- Twenty a year. A sealed connector box on the side of a 50 mm wide pedestal, in incubator air at 37 °C with condensation.
- Datum: the outer face of the mounting flange, at the middle of its window (34 wide, 46 high). The box stands out from there, and a flat lid closes its end.
- The flange's screws, with 5.5 mm heads, lie at ±15 across and ±31 up. They must stay reachable.
- A circuit board 32 wide and 30 high reaches in through the window, with plugs up to 10 mm out.
- Upper side: a 25-way D-sub socket, lengthwise, centred 29.5 mm out. Cut-out 42.5 x 11.4, M3 posts 47.04 apart, flange 55 x 15.
- One upright side: a round supply socket centred 33 mm out and 4 mm below the middle. Hole 18, M3 screws on a 22 mm square.
- It carries two plugs of 35 g each and their cables.

Two sockets on neighbouring sides, an open back and a separate lid make this a length of rectangular tube. Stainless 304 resists the wet air and can be welded to flange and lid. It is sawn, and the cut-outs are milled.

The section is 40 x 50 mm. Inside it is 34 mm wide, which leaves 1 mm on each side of the board. Outside, its 50 mm height stays clear of the flange's screw heads.

The wall is 3 mm because the sockets' M3 screws thread straight into it: six turns, with no loose nuts inside a closed box. All six holes go right through, so screws and posts take sealing thread-locker.

The D-sub's 55 mm flange sets the length. Centred 29.5 mm out, it starts 2 mm from the mounting flange and ends level with the tube at 57 mm. It must lie flat to seal, so the lid's seam is dressed flush there, and the weld at the mounting flange is kept under 2 mm. The threaded holes are made after welding, so heat can't shift them.

The model, in CadQuery:

```python
"""Supply box. z points out from the mounting flange and y up; BOX_BACK is the upright side with the supply socket."""

import cadquery as cq

BOX_L = 57
BOX_W = 40
BOX_H = 50
BOX_R = 2.5
BOX_WALL = 3
BOX_SOCKET_Z = 29.5
INLET_HOLE, INLET_BOLTS, INLET_Y, INLET_Z = 18, 22, -4, 33  # supply socket
BOX_LUG = (5, 17)  # earth screw, only in a box without the supply socket
DSUB_25, DSUB_25_CUTOUT = 47.04, (42.5, 11.4)
DSUB_CUTOUT_R = 3

BOX_TOP = cq.Plane(origin=(0, BOX_H / 2, BOX_SOCKET_Z), xDir=(0, 0, 1), normal=(0, 1, 0))
BOX_BOTTOM = cq.Plane(origin=(BOX_LUG[0], -BOX_H / 2, BOX_LUG[1]), xDir=(-1, 0, 0), normal=(0, -1, 0))
BOX_BACK = cq.Plane(origin=(-BOX_W / 2, INLET_Y, INLET_Z), xDir=(0, 0, 1), normal=(-1, 0, 0))


def jack_posts(distance):
    return [(distance / 2, 0), (-distance / 2, 0)]


inlet = True

tube = (
    cq.Workplane("XY")
    .box(BOX_W, BOX_H, BOX_L, centered=(True, True, False))
    .edges("|Z")
    .fillet(BOX_R)
    .faces(">Z")
    .workplane(origin=(0, 0, BOX_L))
    .rect(BOX_W - 2 * BOX_WALL, BOX_H - 2 * BOX_WALL)
    .cutThruAll()
)

dsub_cutout = cq.Sketch().rect(*DSUB_25_CUTOUT).vertices().fillet(DSUB_CUTOUT_R)
tube = (
    tube.copyWorkplane(cq.Workplane(BOX_TOP))
    .placeSketch(dsub_cutout)
    .cutBlind(-BOX_WALL)
    .copyWorkplane(cq.Workplane(BOX_TOP))
    .pushPoints(jack_posts(DSUB_25))
    .circle(3 / 2)
    .cutBlind(-BOX_WALL)
)

if inlet:
    tube = (
        tube.copyWorkplane(cq.Workplane(BOX_BACK))
        .circle(INLET_HOLE / 2)
        .cutBlind(-BOX_WALL)
        .copyWorkplane(cq.Workplane(BOX_BACK))
        .rarray(INLET_BOLTS, INLET_BOLTS, 2, 2)
        .circle(3 / 2)
        .cutBlind(-BOX_WALL)
    )
else:
    tube = tube.copyWorkplane(cq.Workplane(BOX_BOTTOM)).circle(3 / 2).cutBlind(-BOX_WALL)

result = tube
```
